Design the shaft of a 35 N m servo motor. Stations run rearward from the mounting face.

- Output: 32 k6, from -58 to 0, plain, M12 centre thread
- Seal sleeve: bore 35, 0 to 8, pressed on
- Bearing 6207: bore 35, 10.1 to 27.1, circlip in front
- Brake hub: bore 45, 44 to 68, key 8 x 7 x 20, then a 0.5 shim against a shoulder
- Rotor core: bore 48 with a tab 7.9 wide and 2.7 high, 97.5 to 211.5, pressed on from behind, circlip behind
- Bearing 6205: bore 25, 222 to 237
- Encoder: blind bore 12, 247.5 to 259, one central M4 screw

It carries 85 N m at peak and 1,500 N radially at -29, and runs to 8,000 rpm. Nothing but the sleeve touches the seal. 2,000 a year.

One 54 mm collar, from 68.5 to 97.5, is the largest diameter. The brake shim rests on its front face and the core on its rear face. From there the diameters step down toward each end, so no part has to cross a tighter seat than its own.

The weakest loaded section is the 33 mm circlip groove in front of the bearing. It sees 17 MPa in bending (1500 x 39 / 3528) and 12 MPa in torsion. C45 carries that easily, and with the seal on its own sleeve no hardening is needed.

The shaft is turned from bar between chuck and centre, the two keyways are milled, and the seats are ground. The core's seat is 0.04 over its bore for a press fit. Its keyway, 8 wide and 3 deep, runs out into the collar, so the first sheet's tab can reach the shoulder. The encoder stub is 0.02 under size and slides into its hub.

The collar's two inner corners, at 68.5 and 97.5, each have a turned undercut DIN 509 F 0.4 x 0.2. A grinding wheel leaves a radius in a plain corner, and neither the shim nor the first sheet has a chamfer to clear it, so they would not lie flat on the collar. The undercut is 2 long and ends 0.5 short of the brake's keyway; the 0.6 x 0.3 size is 2.5 long and would touch it. The core's first four sheets lie over the rear undercut with up to 0.18 of play round the shaft, so the pressing tool has to centre them on the rest. The 224 sheets behind them grip the seat and hold them against the collar.

The model, in build123d:

```python
"""Shaft."""

from functools import cache
from build123d import *

FLANGE_END = 22
HOUSING_START = 92
HOUSING_END = 217
LEAD_IN = 0.5
SPIGOT_L = 5
HUB_END = FLANGE_END + SPIGOT_L
FRONT_BEARING = (35, 72, 17)  # 6207; both bearings have C3 clearance, for a warm rotor in cooled shields
BEARING_NIP = 0.1  # the front bearing stands this far out of its seat in the flange, so that the ring screwed on behind clamps it
RETAINER_AT = HUB_END + BEARING_NIP
FRONT_BEARING_AT = RETAINER_AT - FRONT_BEARING[2]
REAR_BEARING = (25, 52, 15)  # 6205
REAR_BEARING_AT = 222
SPRING_AT = REAR_BEARING_AT + REAR_BEARING[2]
BEARING_CLIP = (33, 1.6, 1.5, 5.6, 3.9, 5)
CORE_CLIP = (45.5, 1.85, 1.75, 6.9, 5, 6)
ENCODER_FLOOR = 247
LAMINATION = 0.5
LAMINATIONS = 228
STACK = LAMINATIONS * LAMINATION
STACK_START = (HOUSING_START + HOUSING_END - STACK) / 2
STACK_END = STACK_START + STACK
CORE_BORE = 48
KEY_W, KEY_DEPTH = 8, 3
SHAFT_END_D, SHAFT_END_L, SHAFT_CHAMFER = 32, 58, 1.5
CENTRE_D, CENTRE_DEPTH, CENTRE_MOUTH = 12, 28, 14.5
BRAKE_SEAT_D = 45
COLLAR_D, COLLAR_START = 54, 68.5
# DIN 509 F 0.4 x 0.2, as (height over the seat, distance from the collar); its radius is drawn as two flats
UNDERCUT = [(0, 2), (-0.2, 1.25), (-0.2, 0.3), (-0.08, 0.02), (0.2, -0.1), (0.9, 0)]
CORE_SEAT_END = 218
REAR_SHOULDER_D = 32
NECK_D = 16
STUB_D, STUB_END = 12, 259
STUB_THREAD, STUB_MOUTH = 11, 5.5
BEARING_FIT, HUB_FIT, CORE_FIT, STUB_PLAY = 0.012, 0.04, 0.04, 0.02
BRAKE_SHIM = (45.1, 55, 0.5)  # chosen at assembly to set the gap
BRAKE_HUB_END, BRAKE_HUB_L = COLLAR_START - BRAKE_SHIM[2], 24
BRAKE_KEY_L = 20
BRAKE_KEY_DEPTH = 4
BRAKE_KEY_AT = BRAKE_HUB_END - BRAKE_HUB_L / 2
FLIP = Rot(180, 0, 0)


def lathed(points):
    """The solid that an outline of (radius, z) gives about z."""
    with BuildPart() as body:
        with BuildSketch(Plane.XZ):
            with BuildLine():
                Polyline(*points, close=True)
            make_face()
        revolve(axis=Axis.Z)
    return body.part


def ring(bore, outside, start, end):
    return lathed([(bore / 2, start), (outside / 2, start), (outside / 2, end), (bore / 2, end)])


def facing(points, station, way):
    """Places on a face at that station which looks to the rear (1) or to the front (-1)."""
    return [Pos(x, y, station) * (FLIP if way < 0 else Rot()) for x, y in points]


SHAFT_FRONT = [(SHAFT_END_D + 0.01, -SHAFT_END_L, 0, SHAFT_CHAMFER), (FRONT_BEARING[0] + BEARING_FIT, 0, RETAINER_AT, LEAD_IN), (BRAKE_SEAT_D + HUB_FIT, RETAINER_AT, COLLAR_START, LEAD_IN), (COLLAR_D, COLLAR_START, STACK_START, LEAD_IN)]
SHAFT_REAR = [(CORE_BORE + CORE_FIT, STACK_START, CORE_SEAT_END, 1), (REAR_SHOULDER_D, CORE_SEAT_END, REAR_BEARING_AT, LEAD_IN), (REAR_BEARING[0] + BEARING_FIT, REAR_BEARING_AT, SPRING_AT + 1, 1),
              (NECK_D, SPRING_AT + 1, ENCODER_FLOOR, LEAD_IN), (STUB_D - STUB_PLAY, ENCODER_FLOOR, STUB_END, LEAD_IN)]
SHAFT_GROOVES = [(BEARING_CLIP[0], FRONT_BEARING_AT - BEARING_CLIP[1], FRONT_BEARING_AT), (CORE_CLIP[0], STACK_END, STACK_END + CORE_CLIP[1])]


@cache
def make_shaft():
    outline = [p for d, a, b, c in SHAFT_FRONT for p in ((d / 2 - c, a), (d / 2, a + c), (d / 2, b))]
    outline += [p for d, a, b, c in SHAFT_REAR for p in ((d / 2, a), (d / 2, b - c), (d / 2 - c, b))]
    # undercuts in the collar's two inner corners, so that the shim and the first sheet lie flat
    for d, face, way in ((BRAKE_SEAT_D + HUB_FIT, COLLAR_START, -1), (CORE_BORE + CORE_FIT, STACK_START, 1)):
        corner = outline.index((d / 2, face))
        outline[corner:corner + 1] = [(d / 2 + x, face + way * z) for x, z in UNDERCUT[::-way]]
    with BuildPart() as shaft:
        add(lathed([(0, -SHAFT_END_L), *outline, (0, STUB_END)]))
        add([ring(floor, COLLAR_D, start, end) for floor, start, end in SHAFT_GROOVES], mode=Mode.SUBTRACT)
        with Locations(*facing([(0, 0)], -SHAFT_END_L, -1)):
            CounterSinkHole(CENTRE_D / 2, CENTRE_MOUTH / 2, CENTRE_DEPTH, 60)
        with Locations((0, 0, STUB_END)):
            CounterSinkHole(2, STUB_MOUTH / 2, STUB_THREAD, 60)
        # keyway for the laminations' tabs; it runs out into the collar
        with BuildSketch(Plane.YZ.offset(CORE_BORE / 2 - KEY_DEPTH)):
            with Locations((0, (STACK_START + CORE_SEAT_END) / 2)):
                SlotCenterToCenter(CORE_SEAT_END - STACK_START, KEY_W, rotation=90)
        extrude(amount=10, mode=Mode.SUBTRACT)
        with BuildSketch(Plane.YZ.offset(BRAKE_SEAT_D / 2 - BRAKE_KEY_DEPTH)):
            with Locations((0, BRAKE_KEY_AT)):
                SlotOverall(BRAKE_KEY_L, KEY_W, rotation=90)
        extrude(amount=10, mode=Mode.SUBTRACT)
    return shaft.part


result = make_shaft()
```
